Two rocking wheel arms, one on each side of a 100-a-year indoor robot, need a common pivot axis, carried by two steel frame walls 2.66 mm thick, with their outer faces 320 mm apart. Each arm brings plain bushes of 20 mm bore in a hub 52 mm long, with a 1.5 mm flange at each end and a 2 mm spacer disc outside; the inner flange starts 164.5 mm from the robot's middle plane. An arm swings between 3 degrees down and 5 up, and loads the pivot with up to 1.8 kN in a jolt, acting 214 mm from the middle plane; the arm must come off for service.

Two separate stubs would have to be lined up during welding. A single bar through both walls lines up by itself, so I turn one from bright mild steel bar, 452 mm long, and weld it into the frame.

The middle stays at 25 mm diameter. Each end is turned down to a 20 mm journal, which leaves a shoulder 164.4 mm from the middle for the inner bush flange. A standard circlip groove, 1.3 mm wide and 19 mm in diameter, starts 57.2 mm further out. The hub, flanges and disc fill 57.0 mm of that. Shoulder, journal and groove are cut in one chucking, so the small play doesn't depend on the welding.

The highest bending stress is at the shoulder: 1,800 N x 49.6 mm / 785 mm³ = 114 MPa, against a yield of 235. The groove lies outside the load. The journals are masked when the frame is powder coated.

The part in CadQuery (millimetres):

```python
"""Pivot shaft. Welded through both walls, so that nothing has to line up with it."""

import cadquery as cq

LEAD = 0.5  # lead-in chamfer
PIVOT_D = 20
PIVOT_BAR = 25
ARM_Y = 166
BUSH_T = 1.5
SHIM_T = 2
END_PLAY = 0.1
BOSS_L = 52
CLIP_SLOT = 1.3
CLIP_GROOVE = {20: 19, 25: 23.9}
JOURNAL_Y, CLIP_Y = ARM_Y - BUSH_T - END_PLAY, ARM_Y + BOSS_L + BUSH_T + END_PLAY + SHIM_T
PIVOT_HALF = 226


def turned(profile):
    """A solid of revolution about z from (radius, z) corners."""
    return cq.Workplane("XZ").polyline(profile).close().revolve(360, (0, 0, 0), (0, 1, 0))


JOURNAL = [(PIVOT_D / 2 - LEAD, PIVOT_HALF), (PIVOT_D / 2, PIVOT_HALF - LEAD), (PIVOT_D / 2, JOURNAL_Y), (PIVOT_BAR / 2, JOURNAL_Y)]

r, groove = PIVOT_D / 2, CLIP_GROOVE[PIVOT_D] / 2
half = [(0, PIVOT_HALF), *JOURNAL[:2], (r, CLIP_Y + CLIP_SLOT), (groove, CLIP_Y + CLIP_SLOT), (groove, CLIP_Y), (r, CLIP_Y), *JOURNAL[2:]]

result = turned(half + [(x, -z) for x, z in half[::-1]])
```
